- Datum: middle of the tilt axis; x the way the camera looks, y left, z up.
- The part joins a tilting servo to a camera stack that users snap in and out by hand.
- Servo: case x ±6, y −9 to 12.9, z −6 to 16.6. Ears rest on the part at y −3; 2.1 mm holes at x 0, z −8.6 and 19.2, for 2 × 8 mm tapping screws into the part. Its flat lead, 3.6 × 1.2 mm, leaves downward at y 8.4.
- Yoke arms: y ±14 to ±16.2, tips 4.9 mm round the axis. Left stub: 4.75 mm, y 16.4 to 19, behind it a 7 mm collar. The servo's horn fixes y.
- Stack: 9.5 mm high, ±0.5; lens at z 11. Front plate 3 mm thick, 29.8 mm wide at 15.4 mm high notches centred on the lens; the spacer behind it is 27.7 mm wide there. The camera's lower edge is at z −3.5; at its upper end a 2.5 mm high connector touches the part.
- Below z −4.7, stay within y ±14; nothing below z −11.2.
- Load: 0.12 N·m about the axis.
- 10,000 a year.

Snapping by hand and a stack that varies by ±0.5 mm decide this part. I mould it in PA6 around a 2 mm plate whose back clears the servo by 0.8 mm.

Two clips, 1.2 mm thick and 11.5 mm high, hold the stack. Passing the hooks, the front plate spreads each by 1.0 mm, about 1.8% strain. The hooks' undersides slope from 9.2 to 10.1 mm above the plate, so they press most stacks home; one under 9.2 mm is gripped but not pressed down. Windows under the hooks let the mould form them without slides. A low fence, as high as the connector, supports the camera's other end.

Two lugs, 2 mm thick, take the servo's ears. At stall each sees 0.12 / 0.0278 = 4.3 N, straight along the lug. On the left a ring with a 5 mm hole runs on the stub, 0.6 mm off the collar, because the horn already fixes y. The lower edge narrows to 26 mm to pass between the arms, with a notch for the lead.

The model, in FreeCAD:

```python
"""Head."""

import FreeCAD as App
import Part
from FreeCAD import Vector
from math import acos, atan2, cos, hypot, radians, sin, sqrt, tan

DRAFT, SHUT_OFF = 0.75, 3  # moulded walls; faces that the mould's halves shut along
EJECTOR_D, EJECTOR_MARK = 4, 0.1
ROOT_R = 0.4
EDGE_R = 0.6
CASE_L = 22.6
CASE_END = 6
CASE_MID = CASE_END - CASE_L / 2
EAR_PITCH = 27.8
PILOT_D = 1.6
THRUST_Y = 16.4
RING_HOLE_D = 5
CAMERA_T = 1
CAMERA_SOCKET = (21, 5.5, 2.5)
MOUNT_T = 3
STACK_H = CAMERA_SOCKET[2] + CAMERA_T + 2 * MOUNT_T
PLATE_X, PLATE_T, PLATE_HALF, PLATE_TOP, PLATE_R = 6.8, 2, 16.8, 28, 7
FACE_X = PLATE_X + PLATE_T
TAB_HALF, TAB_Z, TAB_R = 13, -9.5, 1
CAMERA_Z, FENCE_H = 11, CAMERA_SOCKET[2]  # the camera lies on its socket and on the low fence
TOP_FENCE, LOW_FENCE, LOW_FENCE_AT = (15, 1.5), (6.5, 2.2), (-3.3, -3.8)
CLIP_W, CLIP_T, CLIP_H, CLIP_ROOM, CLIP_LEAN = 15.2, 1.2, 11.5, 30, 2  # the clips lean in, and the front plate spreads each by 0.4
HOOK, HOOK_ANGLE, HOOK_FLARE, HOOK_RUN_OUT, HOOK_WINDOW_W = 0.8, 38, 1.3, 2.5, 2.6  # a bowed ramp, flattest at the crest, where the clip is bent most
STACK_UNDER, STACK_OVER, HOOK_LIP = 0.3, 0.6, 0.3  # a hook's underside slopes, to press home a stack this much lower or higher, and ends in a square lip
LEDGE_X, CREST_X = FACE_X + STACK_H - STACK_UNDER, FACE_X + STACK_H + STACK_OVER
LEDGE_Y = CLIP_ROOM / 2 - (LEDGE_X - FACE_X) * tan(radians(CLIP_LEAN))
RING_T, RING_R, RING_TOP, RING_EDGE = 2, 4.2, 14.5, 0.5
RING_Y = THRUST_Y + 0.6  # the horn alone locates the head along its axis; the ring floats on the stub
LUG_Y, LUG_T, LUG_R, LUG_TOP, LUG_GAP = -3, 2, 2, 26.3, 0.3
NOTCH_Y, NOTCH_W, NOTCH_Z = 8, 4, -6
POST_L, POST_T, POST_H, POST_GAP, POST_Z = 2.7, 1.5, 3, 2.2, -7.3
EAR_HOLES_Z = [-CASE_MID + way * EAR_PITCH / 2 for way in (-1, 1)]


def rise(run, angle):
    return run * tan(radians(angle))


def polar(radius, angle):
    return radius * cos(angle), radius * sin(angle)


def prism(points, direction):
    """A polygon, extruded."""
    return Part.Face(Part.makePolygon(points + points[:1])).extrude(direction)


def outline(x, corners, inset=0):
    """A square-cornered outline at x, drawn in by the inset; its corners (y, z, radius) run counterclockwise."""
    points = [Vector(x, y, z) for y, z, _ in corners]
    count = len(points)
    joints = []
    for i, (_, _, radius) in enumerate(corners):
        before = (points[i] - points[i - 1]).normalize()
        after = (points[(i + 1) % count] - points[i]).normalize()
        corner = points[i] + Vector(1, 0, 0).cross(before + after) * inset
        r = radius - inset if radius else 0
        middle = corner + (after - before) * (r * (1 - sqrt(0.5)))
        joints.append((corner - before * r, middle, corner + after * r))
    edges = []
    for i, (start, middle, end) in enumerate(joints):
        if corners[i][2]:
            edges.append(Part.Arc(start, middle, end).toShape())
        edges.append(Part.LineSegment(end, joints[(i + 1) % count][0]).toShape())
    return Part.Wire(edges)


def drafted(corners, height):
    """An outline raised from the plate's back, with draft."""
    return Part.makeLoft([outline(PLATE_X, corners), outline(PLATE_X + height, corners, rise(height, DRAFT))], True, True)


def rectangle(y, z, width, height, radius=0):
    """The corners of a rectangle around (y, z)."""
    return [(y + i * width / 2, z + j * height / 2, radius) for i, j in ((-1, -1), (1, -1), (1, 1), (-1, 1))]


def tangent_point(centre, radius, point, way):
    """Where a line from the point touches the circle, on one side or the other."""
    dx, dz = point[0] - centre[0], point[1] - centre[1]
    x, z = polar(radius, atan2(dz, dx) + way * acos(radius / hypot(dx, dz)))
    return centre[0] + x, centre[1] + z


def lug_outline(y, centre, radius, *root):
    """A round-ended lug behind the head's plate, from the points (x, z) at its root, upwards."""
    a, b = tangent_point(centre, radius, root[0], -1), tangent_point(centre, radius, root[-1], 1)
    points = [Vector(x, y, z) for x, z in (a, *root, b)]
    end = Part.Arc(points[-1], Vector(centre[0] - radius, y, centre[1]), points[0]).toShape()
    return Part.Face(Part.Wire(Part.makePolygon(points).Edges + [end]))


def bowed(start, end, height):
    """An arc that bows out to the left of its chord."""
    chord = end - start
    left = Vector(-chord.y, chord.x, 0).normalize()
    return Part.Arc(start, (start + end) * 0.5 + left * height, end).toShape()


def clip_section():
    """The left clip with its hook and the blend at its root, as a tall bar."""
    tip, outer = FACE_X + CLIP_H, CLIP_ROOM / 2 + CLIP_T
    bottom = -PLATE_TOP
    crest = Vector(CREST_X, LEDGE_Y - HOOK, bottom)
    nose = Vector(tip, crest.y + HOOK_FLARE, bottom)
    blend = Vector(FACE_X + ROOT_R, outer - rise(ROOT_R, DRAFT), bottom)
    root = Vector(FACE_X, outer + ROOT_R, bottom)
    inside = Part.makePolygon([root, Vector(FACE_X, CLIP_ROOM / 2, bottom), Vector(LEDGE_X, LEDGE_Y, bottom),
                               Vector(CREST_X, crest.y + HOOK_LIP, bottom), crest])
    ramp = nose - crest
    turn = atan2(ramp.y, ramp.x) - radians(HOOK_ANGLE)
    outside = Part.makePolygon([nose, Vector(tip, outer - rise(CLIP_H, DRAFT), bottom), blend])
    blend_r, half_chord = 1.5 * ROOT_R, (root - blend).Length / 2
    edges = inside.Edges + [bowed(crest, nose, -ramp.Length / 2 * tan(turn / 2))]
    edges += outside.Edges + [bowed(blend, root, blend_r - sqrt(blend_r ** 2 - half_chord ** 2))]
    bar = Part.Face(Part.Wire(edges)).extrude(Vector(0, 0, 2 * PLATE_TOP))
    return bar.makeFillet(ROOT_R, [e for e in bar.Edges if e.CenterOfMass.x > tip - 0.01 and e.BoundBox.ZLength > 1])


def clip_side():
    """A clip and the window under it, seen from the side: (x, z)."""
    tip = FACE_X + CLIP_H
    half = lambda x: CLIP_W / 2 - rise(x - FACE_X, SHUT_OFF)
    return [(PLATE_X, CAMERA_Z - half(PLATE_X)), (tip, CAMERA_Z - half(tip)), (tip, CAMERA_Z + half(tip)), (PLATE_X, CAMERA_Z + half(PLATE_X))]


def hook_window_section():
    """The room under the left hook and through the plate, as a tall bar."""
    inner = CLIP_ROOM / 2 - HOOK_WINDOW_W
    points = [(PLATE_X, CLIP_ROOM / 2 + rise(PLATE_T, CLIP_LEAN)), (PLATE_X, inner), (CREST_X, inner + rise(CREST_X - PLATE_X, SHUT_OFF)),
              (CREST_X, LEDGE_Y - HOOK + HOOK_LIP), (LEDGE_X, LEDGE_Y)]
    return prism([Vector(x, y, -PLATE_TOP) for x, y in points], Vector(0, 0, 2 * PLATE_TOP))


def clip_pair(section):
    """A section and its mirror image, as wide as the clips."""
    side = prism([Vector(x, -PLATE_HALF, z) for x, z in clip_side()], Vector(0, 2 * PLATE_HALF, 0))
    tip = FACE_X + CLIP_H
    side = side.makeFillet(EDGE_R, [e for e in side.Edges if e.CenterOfMass.x > tip - 0.01 and e.BoundBox.YLength > 1])
    left = section.common(side)
    return left.fuse(left.mirror(Vector(0, 0, 0), Vector(0, 1, 0)))


low_hole, high_hole = EAR_HOLES_Z
ring_end = RING_Y + RING_T / 2
plate = [
    (-TAB_HALF, TAB_Z, TAB_R),
    (NOTCH_Y - NOTCH_W / 2, TAB_Z, 0),  # lets the lead through
    (NOTCH_Y - NOTCH_W / 2, NOTCH_Z, 0),
    (NOTCH_Y + NOTCH_W / 2, NOTCH_Z, 0),
    (NOTCH_Y + NOTCH_W / 2, TAB_Z, 0),
    (TAB_HALF, TAB_Z, TAB_R),
    (TAB_HALF, 0, 0),
    (ring_end, 0, 0),  # out to the ring
    (ring_end, RING_TOP, 0),
    (PLATE_HALF, RING_TOP, 0),
    (PLATE_HALF, PLATE_TOP, PLATE_R),
    (-PLATE_HALF, PLATE_TOP, PLATE_R),
    (-PLATE_HALF, 0, TAB_R),
    (-TAB_HALF, 0, 0),
]
head = drafted(plate, PLATE_T)
head = head.makeFillet(EDGE_R, [e for e in head.Edges if e.CenterOfMass.x > FACE_X - 0.01 and e.CenterOfMass.z < TAB_Z + 0.1])

# fences above and below the camera
top_fence = drafted(rectangle(0, PLATE_TOP - TOP_FENCE[1] / 2, *TOP_FENCE), PLATE_T + FENCE_H)
low_fence = drafted(rectangle(*LOW_FENCE_AT, *LOW_FENCE), PLATE_T + FENCE_H)
head = head.multiFuse([top_fence, low_fence]).removeSplitter()

# two posts guide the lead, on edge, through the notch
posts = [drafted(rectangle(NOTCH_Y + way * (POST_GAP + POST_L) / 2, POST_Z, POST_L, POST_T, 0.5), PLATE_T + POST_H) for way in (-1, 1)]
head = head.multiFuse(posts).removeSplitter()

head = head.fuse(clip_pair(clip_section())).removeSplitter()
head = head.cut(clip_pair(hook_window_section())).removeSplitter()

# the hooks run out towards their ends
end = CLIP_W / 2 - rise(LEDGE_X - FACE_X, SHUT_OFF)
for side in (-1, 1):
    for hand in (-1, 1):
        points = [(LEDGE_Y, CAMERA_Z + side * end), (LEDGE_Y - 2 * HOOK, CAMERA_Z + side * end), (LEDGE_Y - 2 * HOOK, CAMERA_Z + side * (end - HOOK_RUN_OUT))]
        head = head.cut(prism([Vector(LEDGE_X, hand * y, z) for y, z in points], Vector(CLIP_H, 0, 0)))

# where the ejector pins push
for way in (-1, 1):
    at = Vector(PLATE_X, way * (PLATE_HALF - PLATE_R), PLATE_TOP - PLATE_R + 1)
    head = head.cut(Part.makeCylinder(EJECTOR_D / 2, EJECTOR_MARK, at, Vector(1, 0, 0)))
head = head.removeSplitter()

# lugs for the tilt servo's ears
low_lug = lug_outline(LUG_Y + LUG_T, (0, low_hole), LUG_R, (PLATE_X, low_hole - LUG_R - rise(PLATE_X, DRAFT)), (PLATE_X, -CASE_END - LUG_GAP))
high_lug = lug_outline(LUG_Y + LUG_T, (0, high_hole), LUG_R, (PLATE_X, CASE_L - CASE_END + LUG_GAP), (PLATE_X, LUG_TOP))
lugs = []
for lug, z in ((low_lug, low_hole), (high_lug, high_hole)):
    pilot = Part.makeCylinder(PILOT_D / 2, LUG_T, Vector(0, LUG_Y, z), Vector(0, 1, 0))
    lugs.append(lug.extrude(Vector(0, -LUG_T, 0)).cut(pilot))
head = head.multiFuse(lugs).removeSplitter()

# the ring that runs on the stub
heel = (PLATE_X - 1.5, 0)
ring = lug_outline(RING_Y + RING_T, (0, 0), RING_R, heel, (FACE_X, 0), (FACE_X, RING_TOP), (PLATE_X, RING_TOP)).extrude(Vector(0, -RING_T, 0))
ring = ring.makeFillet(RING_EDGE, [e for e in ring.Edges if e.CenterOfMass.y > RING_Y + RING_T - 0.01])
ring = ring.cut(Part.makeCylinder(RING_HOLE_D / 2, RING_T, Vector(0, RING_Y, 0), Vector(0, 1, 0)))
head = head.fuse(ring).removeSplitter()

# draft on the lugs' left faces and inside the ring
back, lean = -RING_R - 1, rise(PLATE_X + RING_R + 1, DRAFT)
for points in (
    [(PLATE_X, LUG_Y + LUG_T), (back, LUG_Y + LUG_T), (back, LUG_Y + LUG_T - lean)],
    [(PLATE_X, RING_Y), (back, RING_Y + lean), (back, RING_Y)],
):
    head = head.cut(prism([Vector(x, y, -PLATE_TOP) for x, y in points], Vector(0, 0, 2 * PLATE_TOP)))
head = head.removeSplitter()

roots = [
    e for e in head.Edges
    if e.BoundBox.ZLength > 1 and e.BoundBox.XLength < 0.01 and e.BoundBox.YLength < 0.01
    and abs(e.CenterOfMass.x - PLATE_X) < 0.01
    and LUG_Y - 0.01 < e.CenterOfMass.y < LUG_Y + LUG_T + 0.01
    and TAB_Z < e.CenterOfMass.z < PLATE_TOP
]
head = head.makeFillet(ROOT_R, roots)

result = head
Part.show(result)
```
